Each side of a mobile robot's welded steel chassis needs a lengthwise member that helps carry the wheel suspension. Annual need: 100.

Positions run along the robot from the member's middle, and inward from the side wall's inner face.
- Its ends meet two cross beams, whose facing sides are 464 mm apart. They are 40 mm square and lie on the floor sheet.
- It stands on the floor sheet against the side wall. A ledge passes 44 mm above the floor sheet.
- A 10 mm thick suspension pad meets its inner side, 40 mm from the wall, from 232 to 112 mm ahead of the middle.
- The suspension pushes up with 1.5 kN, 140 mm ahead of the middle. Assume that this member takes all of it.
- A wheel opening in the floor begins 46 mm from the wall.
- The finished chassis is welded all round and then powder coated in an oven.

The space is 46 mm wide and 44 mm high, and the pad must meet a face 40 mm from the wall. A 40 x 40 x 2 mm S235 tube does that, matches the cross beams' height and welds to every neighbour. It is sawn square to 464 mm and needs no end preparation.

Taken as a beam on its two ends, it sees 1.5 kN at 92 mm from one end: 1,500 x 92 x 372/464 = 111 Nm. The section modulus is about 3,500 mm³, so the stress is 32 MPa, low enough to leave room for shocks.

The cross beams close both ends. Air trapped inside would blow through the last weld and expand again in the oven, so one 5 mm vent is drilled. It sits in the inner wall at mid-height, where vertical bending causes almost no stress.

The model, in OpenSCAD:

```openscad
// Rail, as it lies on the robot's left side. The origin is the tube's centre, 20 mm inward from the side wall and 20 mm above the floor sheet; -x points inward, -y ahead and z up.

$fn = 96;

TUBE = 40;
TUBE_WALL = 2;
TUBE_R = 3;
LIFT_Y = 252;
eps = 0.01;

module rect(w, h, r) {
    offset(r = r) square([w - 2 * r, h - 2 * r], center = true);
}

module tube(w, h, wall, length) {
    linear_extrude(length, center = true)
        difference() {
            rect(w, h, TUBE_R);
            rect(w - 2 * wall, h - 2 * wall, max(TUBE_R - wall, 0));
        }
}

difference() {
    rotate([90, 0, 0])
        tube(TUBE, TUBE, TUBE_WALL, 2 * (LIFT_Y - TUBE / 2));

    // vent
    translate([-TUBE / 2 - eps, 0, 0])
        rotate([0, 90, 0])
            cylinder(d = 5, h = TUBE_WALL + 2 * eps);
}
```
